We need the piece that fills the space between a router spindle and the collar of a dust shoe, and passes the collar's grip on. Other spindle sizes will follow with the same collar.

Datum: spindle axis, z = 0 at the piece's foot. The spindle body is round, 80 mm, and enters from above as the shoe is pushed up over it from below. The collar's bore tapers from 99.1 mm at z 3.6 to 98.6 mm at its upper rim, z 22.8. It is split by a 6 mm gap on one side, where a screw draws it together with up to 1,000 N. Below z 3.6 the room is 101.6 mm across, and a sliding roof comes within 51.1 mm of the axis.

The grip must hold 50 N along the spindle at 50 °C. With the screw slack, the shoe must slide on the spindle, and the piece must stay in the collar. Quantity: 20,000 a year.

To pass on the grip, the sleeve must close with the collar, so it has a slit, 2.5 mm wide at the top and 3.1 at the foot. The bore is 80.1 mm under its R2 mouth and 80.56 at the foot. Closing the foot takes 0.56 × π = 1.8 mm, so the slit stays open.

It is injection moulded in ABS. The space is over 9 mm thick, and a solid wall would sink as it cools. I core it from below into two skins of about 2.5 mm, joined by ribs every 15°.

The outside follows the collar's taper. A 101 mm flange, 3.6 mm thick, carries the collar and clears the sliding roof. A 99.8 mm lip lies over the collar's rim, so the sleeve cannot drop out when slack. Pinching the slit shut takes 0.8 mm off the diameter for fitting, and the split collar gives the rest. Two slides form the seat between flange and lip.

CAD program (CadQuery, mm):

```python
"""Sleeve. Its seat narrows upward like the collar's bore, so that the shoe's weight tightens it."""

from math import radians, tan
import cadquery as cq

WALL = 2.5
SEAT_DRAFT = 0.75
PLAY = 0.3
ROOF_Z = 49
SPINDLE_D = 80
COLLAR_BORE = 98.6
COLLAR_D = 108
COLLAR_Z = 69
JAW_Z = ROOF_Z + 0.8
SLEEVE_BORE, SLEEVE_H, LIP_D = SPINDLE_D + 0.1, 24, 99.8
MOUTH_R, SLEEVE_DRAFT = 2, 0.6  # the sleeve's bore is narrowest under its mouth, and grips first there
FLANGE_D = 101  # the collar stands on the sleeve's flange
SLEEVE_SLIT = 2.5  # stays open when the bore's draft and scatter are taken up
SLEEVE_RIBS, RIB = 24, 1.4
SHELF_Z = ROOF_Z - WALL - PLAY
ENTRY_ANGLE = 30


def lean(run, angle):
    return run * tan(radians(angle))


def cone(d, z0, z1, draft):
    """An upright round of diameter d at z0 that narrows upward by the draft."""
    return cq.Workplane(obj=cq.Solid.makeCone(d / 2, d / 2 - lean(z1 - z0, draft), z1 - z0, cq.Vector(0, 0, z0)))


def sleeve_slit():
    top = SLEEVE_SLIT / 2
    foot = top + lean(SLEEVE_H, SEAT_DRAFT)
    return (
        cq.Workplane("YZ")
        .polyline([(-foot, 0), (foot, 0), (top, SLEEVE_H), (-top, SLEEVE_H)])
        .close()
        .extrude(COLLAR_D / 2)
    )


outside, bore, depth = COLLAR_BORE + 2 * lean(COLLAR_Z - SHELF_Z, SEAT_DRAFT), SLEEVE_BORE, SLEEVE_H - WALL
ribs = (
    cq.Workplane("XY")
    .polarArray((outside + bore) / 4, 0, 360, SLEEVE_RIBS)
    .rect((outside - bore) / 2, RIB)
    .extrude(depth, taper=-SEAT_DRAFT)
)
slit_walls = (
    cq.Workplane("XY")
    .center(bore / 2, 0)
    .rect(outside - bore, SLEEVE_SLIT + 2 * WALL)
    .extrude(depth, taper=-SEAT_DRAFT)
)
pockets = (  # cored from below between ribs
    cone(outside - 2 * WALL, 0, depth, SEAT_DRAFT)
    .cut(cone(bore + 2 * WALL, 0, depth, -SEAT_DRAFT))
    .cut(ribs)
    .cut(slit_walls)
)
sleeve = (
    cone(outside, 0, SLEEVE_H, SEAT_DRAFT)
    .union(cq.Workplane("XY").circle(FLANGE_D / 2).extrude(JAW_Z - SHELF_Z))
    .union(cone(LIP_D, COLLAR_Z - SHELF_Z + PLAY / 2, SLEEVE_H, ENTRY_ANGLE / 2))  # snaps out over the collar's rim
    .cut(cone(bore + 2 * lean(SLEEVE_H - MOUTH_R, SLEEVE_DRAFT), 0, SLEEVE_H, SLEEVE_DRAFT))
    .cut(pockets)
    .faces(">Z")
    .edges(cq.selectors.RadiusNthSelector(0))
    .fillet(MOUTH_R)  # lead-in for the spindle
    .cut(sleeve_slit())
)

result = sleeve
```
